A frame that holds glass sheets tilts through 90° on this pin. Take the pin's middle as datum. A fixed boss with a 20 mm bore reaches 37 mm to each side and has an M8 thread through its wall at the middle. The frame hangs on two bronze bushes of 20 mm bore, from 37.4 to 54 mm on each side. An air cylinder pushes the frame well to the right of them, so the right bush may press with up to 8.4 kN. The wear must stay in the bushes, which means that the pin may not turn in the boss. The frame has to come off for repair, in a wet shop with glass dust. One machine has one; 60 are built a year.

The right bush presses 8.7 mm outside the boss, measured to its middle. 8.4 kN there makes 73 N m, or about 94 MPa in a 20 mm pin, so C45 turned from bar carries it without hardening.

The pin is 19.96 mm over its whole working length, which lets it slide through both bushes and the boss from one side. A 30 mm head on the right stops it, and a circlip groove on the left keeps it in. Head and groove both stand 54.6 mm from the middle, 0.6 mm clear of the frame, so neither clamps the frame as it tilts.

A set screw in the boss's thread presses on the middle of the pin and keeps it from turning. A plain pin may not come out again for a repair, though: the screw's point raises a burr on the unhardened steel, and the bores leave only 0.02 mm a side for it, so it jams in the boss or scores the right bush. The pin therefore has a flat at its middle, 1 mm deep and 12 mm long, which is turned toward the screw at fitting. The flat is 8.7 mm wide, so the M8 screw's burr stays below the round surface, and the screw also blocks the pin instead of holding it by friction alone. The bare end has a 1 mm chamfer to enter the bushes, and zinc plating keeps off rust.

The model, in CadQuery:

```python
"""Tilt pin."""

import cadquery as cq

RUN_PLAY = 0.04  # a journal under its bush
SIDE_PLAY = 0.4  # beside a hub, between welded plates
CIRCLIPS = {12: (11.5, 1, 1.8, 3.3), 16: (15.2, 1, 2.2, 3.7), 20: (19, 1.2, 2.6, 4)}  # DIN 471: groove, thickness, back, lug
PIVOT_D = 20
WEB_X = 39
WEB_T = 15
TILT_PIN_HEAD, TILT_PIN_HALF = 30, WEB_X + WEB_T + SIDE_PLAY + 0.2
PIN_FLAT_DEEP, PIN_FLAT_L = 1, 12  # the flat under the set screw, which keeps the screw's burr out of the bores


def half_section(*points):
    """The section of a round piece, from (diameter, z) corners."""
    return cq.Workplane("XZ").polyline([(d / 2, z) for d, z in points]).close()


def circlip_groove(d, z, way=1):
    """The corners of a DIN 471 groove in a journal, from z onward."""
    floor, wide = CIRCLIPS[d][0], CIRCLIPS[d][1] + 0.1
    return [(d - RUN_PLAY, z), (floor, z), (floor, z + way * wide), (d - RUN_PLAY, z + way * wide)]


d, side = PIVOT_D - RUN_PLAY, TILT_PIN_HALF
pin = half_section(
    (0, -side - 5),
    (d - 2, -side - 5),
    (d, -side - 4),
    *reversed(circlip_groove(PIVOT_D, -side, -1)),
    (d, side),
    (TILT_PIN_HEAD, side),
    (TILT_PIN_HEAD, side + 4),
    (TILT_PIN_HEAD - 2, side + 5),
    (0, side + 5),
).revolve(360, (0, 0), (0, 1))

# the boss's thread comes in from +x
pin = pin.cut(cq.Workplane("XY").box(2 * PIN_FLAT_DEEP, d, PIN_FLAT_L).translate((d / 2, 0, 0)))

result = pin
```
